- Holds a machine's data sockets behind a window in its removable front panel, so that the panel comes off with the cables left plugged in.
- Datum: the window's left edge, the front panel's outer face, and the underside of the frame rail above.
- Window: 174 wide, down to 84 below the rail. The panel is 2 thick.
- Rail: M4 threads in its underside, 22.5 back, at 19 and 153 across.
- Snap-in sockets for 2 mm sheet, with bodies that fill their cut-outs and collars 4 thick in front: network 15 x 19 at 22.5 across, 51.5 down; serial 20 x 11 at 77, 46 down; parallel 11 x 42 at 138, 42 down.
- Plugs are pushed and pulled with up to 50 N.
- 40 a year.

The rail offers threads only from below, and the sockets need an upright face, so the part is an angle with one fold. It is 164 wide, with a 27 foot under the rail and a face 76 high.

The face stands 8 behind the panel's front. The sockets' collars then end 4 behind it, 2 clear of the panel's back, so the panel comes off without catching them.

The sockets snap into 2 mm sheet, which fixes the thickness. Their bodies fill the cut-outs, so a paint film of 0.07 on each edge would keep them out. I therefore use bare 304, laser-cut, folded, tumbled and passivated.

A 50 N push on the network socket bends the face most 27 above it, where the cut-outs leave about 60 of its width: 50 x 27/40 = 34 MPa, which is low.

Two 4.5 holes in the foot take the M4 screws. Nine more cut-outs, eight rectangular and one round, stay open.

The part in CadQuery (millimetres):

```python
"""Connector plate. x runs to the right, y back and z up; the brief's datum lies at x -404, y 0, z 800."""

import cadquery as cq

CLEARANCE_D = {4: 4.5}


def grid(xs, zs):
    """Every point with one of xs and one of zs."""
    return [(x, z) for x in xs for z in zs]


def row(first, step, count):
    return [first + step * k for k in range(count)]


def mid(span):
    return (span[0] + span[1]) / 2


CELL = 45
NEAR_Y = CELL / 2
MID_RAIL_Z = (800, 845)
PANEL_T = 2
CONNECTOR_PLATE_SCREWS = [(-385, NEAR_Y), (-251, NEAR_Y)]
CONNECTOR_X, CONNECTOR_Y, CONNECTOR_LOW = (-400, -236), 8, 724
CONNECTOR_HOLES = [
    ((15, 17), grid(row(-389, 22, 3), [777])),
    ((20, 11), grid([-292.5], row(738, 16, 3)) + grid([-327], row(738, 16, 2))),
    ((11, 42), grid([-266, -246], [758])),
]
ROUND_SOCKET_AT, NETWORK_SOCKET = (-321, 777), ((-389, -374), (739, 758))

top = MID_RAIL_Z[0]
inner_y, under = CONNECTOR_Y + PANEL_T, top - PANEL_T
bend = 2 * PANEL_T  # outside radius; the inside radius is PANEL_T

# Folded sheet
plate = (
    cq.Workplane("YZ", origin=(CONNECTOR_X[0], 0, 0))
    .moveTo(CELL - 10, top)
    .lineTo(CONNECTOR_Y + bend, top)
    .tangentArcPoint((CONNECTOR_Y, top - bend), relative=False)
    .lineTo(CONNECTOR_Y, CONNECTOR_LOW)
    .lineTo(inner_y, CONNECTOR_LOW)
    .lineTo(inner_y, under - PANEL_T)
    .tangentArcPoint((inner_y + PANEL_T, under), relative=False)
    .lineTo(CELL - 10, under)
    .close()
    .extrude(CONNECTOR_X[1] - CONNECTOR_X[0])
)

# Connector openings
for (w, h), middles in CONNECTOR_HOLES:
    plate = plate.cut(cq.Workplane("XZ").pushPoints(middles).rect(w, h).extrude(-15))

plate = plate.cut(cq.Workplane("XZ").center(*ROUND_SOCKET_AT).circle(17 / 2).extrude(-15))

socket_x, socket_z = NETWORK_SOCKET
plate = plate.cut(
    cq.Workplane("XZ")
    .center(mid(socket_x), mid(socket_z))
    .rect(socket_x[1] - socket_x[0], socket_z[1] - socket_z[0])
    .extrude(-15)
)

# Clearance holes for the screws
plate = plate.cut(
    cq.Workplane("XY", origin=(0, 0, under))
    .pushPoints(CONNECTOR_PLATE_SCREWS)
    .circle(CLEARANCE_D[4] / 2)
    .extrude(PANEL_T)
)

result = plate
```
